On an electric violin the player's fingers press steel strings against this part, which is glued to the neck. The neck's flat face is 24 mm wide at the nut, widens evenly to 32.3 mm at 124 mm and keeps that width to 173 mm, where it ends; the board must reach 270 mm from the nut, be 42 mm wide there and carry a crown of 42 mm radius, with the instrument's top at least 10 mm below its free end. The strings run straight, about 0.6 mm above the board at the nut and 2.5 to 4 mm at its far end, and must not buzz; sweat and 30 to 70 % humidity are normal, and 300 boards are needed a year.

Steel strings and fingertips wear the surface, so the board is dense rosewood, oiled. It is routed in two settings: first the hollow below, then the crown and taper with the board held on its flat glue face.

The sides carry the neck's own taper on from 24 to 42 mm, so the joint is flush for the first 124 mm; from there to the neck's end the board comes to stand out by up to 1.6 mm a side. The edges are 4.5 mm thick at both ends. With the 42 mm crown this gives 6.3 mm in the middle at the nut and 10.1 mm at the far end.

A vibrating string swings widest near its middle, while the gap at the nut is only about 0.6 mm. I therefore lower the edges by 0.6 mm at half length, in a smooth curve. As the crown keeps its radius while the board widens, the middle dips more: 0.9 mm below a straightedge laid from end to end.

The last 97 mm hang free. A hollow of 25 mm radius lightens the last 80 mm of that, rising to 4 mm deep at the end and leaving about 6 mm of wood in the middle. It starts 17 mm beyond the neck, so the glue face stays whole.

The model, in CadQuery:

```python
"""Fingerboard."""

from math import atan2, degrees, sqrt
import cadquery as cq

BOARD_L, NUT_W, END_W, CROWN_R, BOARD_EDGE = 270, 24, 42, 42, 4.5
HOLLOW_R, HOLLOW_DEPTH, HOLLOW_L = 25, 4, 80
BOARD_SCOOP = 0.6  # lengthwise, room for the strings to swing


def neck_width(y):
    return NUT_W - y * (END_W - NUT_W) / BOARD_L


def crown(y, width, edge):
    """Section of the fingerboard at y, which runs from 0 at the nut to -BOARD_L."""
    top = edge + CROWN_R - sqrt(CROWN_R**2 - (width / 2) ** 2)
    return (
        cq.Workplane("XZ", origin=(0, y, 0))
        .moveTo(-width / 2, edge)
        .lineTo(-width / 2, 0)
        .lineTo(width / 2, 0)
        .lineTo(width / 2, edge)
        .threePointArc((0, top), (-width / 2, edge))
        .close()
        .val()
    )


sections = [
    crown(-y, neck_width(-y), BOARD_EDGE - scoop)
    for y, scoop in ((0, 0), (BOARD_L / 2, BOARD_SCOOP), (BOARD_L, 0))
]
board = cq.Workplane(obj=cq.Solid.makeLoft(sections))

hollow = (
    cq.Workplane("XZ")
    .circle(HOLLOW_R)
    .extrude(1.5 * HOLLOW_L, both=True)
    .translate((0, 0, -HOLLOW_R))
    .rotate((0, 0, 0), (1, 0, 0), -degrees(atan2(HOLLOW_DEPTH, HOLLOW_L)))
    .translate((0, -BOARD_L, HOLLOW_DEPTH))
)

result = board.cut(hollow)
```
